- The sprung plate of a drone's camera mount: it carries the camera's quick-release socket and rests on four soft dampers.
- One per aircraft, 300 a year.
- Datum: the camera's pan axis, x = y = 0.
- Dampers below at (±28, ±26), each gripping a 6.5 mm hole in a 1.5 mm panel.
- The socket, 36 mm across, hangs underneath on three M2 screws at 15.6 mm radius, at 60°, 195° and 297°.
- An 11.9 mm round contact block passes through the centre. Its flat, 4.45 mm from the axis on the +y side and rounded to 1.65 mm at both corners, must set its angle.
- Fixed 5 mm posts stand at (±31, ±11); the plate must not touch them as it sways.
- Load: 27 N downward in a 10 g landing. Open to damp air.

Four corners and a centre need joining with little mass, so the plate is a 46 mm disc with four arms. It is routed from 1.5 mm phenolic laminate, the thickness the dampers grip.

The disc reaches 5 mm past the socket all round. Arms 14 mm wide run to the dampers and end in 7 mm radii, leaving 3.75 mm round each 6.5 mm hole. They pass the fixed posts with 3.5 mm to spare for sway. Fillets of 6 mm join arms and disc.

In a hard landing each damper carries 6.75 N, 15.2 mm outside the disc: 103 N mm / 5.25 mm³ = 20 MPa at the arm's root.

The centre opening copies the contact block's flat and rounded corners with 0.05 mm to spare all round, so the contacts can be fitted at one angle only. Three 2.2 mm holes take the socket's screws at their uneven angles.

The model, in CadQuery:

```python
"""Damper plate."""

import math
import cadquery as cq

PLATE = 1.5
M2_CLEAR = 2.2
DAMPER_HOLE = 6.5
DAMPERS = [(x, y) for y in (-26, 26) for x in (-28, 28)]
SOCKET_D = 36
CONTACT_D = 12
CONTACT_FLAT = 4.5
SOCKET_HOLE_R, SOCKET_HOLE_ANGLES = 15.6, (60, 195, 297)


def polar(radius, angle):
    return radius * math.cos(math.radians(angle)), radius * math.sin(math.radians(angle))


SOCKET_HOLES = [polar(SOCKET_HOLE_R, a) for a in SOCKET_HOLE_ANGLES]


def contact_outline(play):
    """A flat clocks the contact block in the damper plate."""
    radius = CONTACT_D / 2 - play
    flat = CONTACT_FLAT - play
    half = math.sqrt(radius**2 - flat**2)
    return (
        cq.Workplane("XY")
        .moveTo(-half, flat)
        .lineTo(half, flat)
        .threePointArc((0, -radius), (-half, flat))
        .close()
        .extrude(PLATE)
        .edges("|Z")
        .edges(">Y")
        .fillet(1.7 - play)
    )


reach = math.hypot(*DAMPERS[-1])
angle = math.degrees(math.atan2(DAMPERS[-1][1], DAMPERS[-1][0]))
arm = cq.Workplane("XY").slot2D(2 * reach + 14, 14).extrude(PLATE)

plate = (
    cq.Workplane("XY")
    .circle(SOCKET_D / 2 + 5)
    .extrude(PLATE)
    .union(arm)
    .rotate((0, 0, 0), (0, 0, 1), angle)
    .union(arm.rotate((0, 0, 0), (0, 0, 1), -angle))
)
plate = (
    plate.edges("|Z")
    .filter(lambda e: math.hypot(e.Center().x, e.Center().y) < SOCKET_D / 2 + 6)
    .fillet(6)
)
plate = plate.cut(contact_outline(0))
plate = (
    plate.faces(">Z")
    .workplane(origin=(0, 0, PLATE))
    .pushPoints(DAMPERS)
    .hole(DAMPER_HOLE)
    .pushPoints(SOCKET_HOLES)
    .hole(M2_CLEAR)
)

result = plate
```
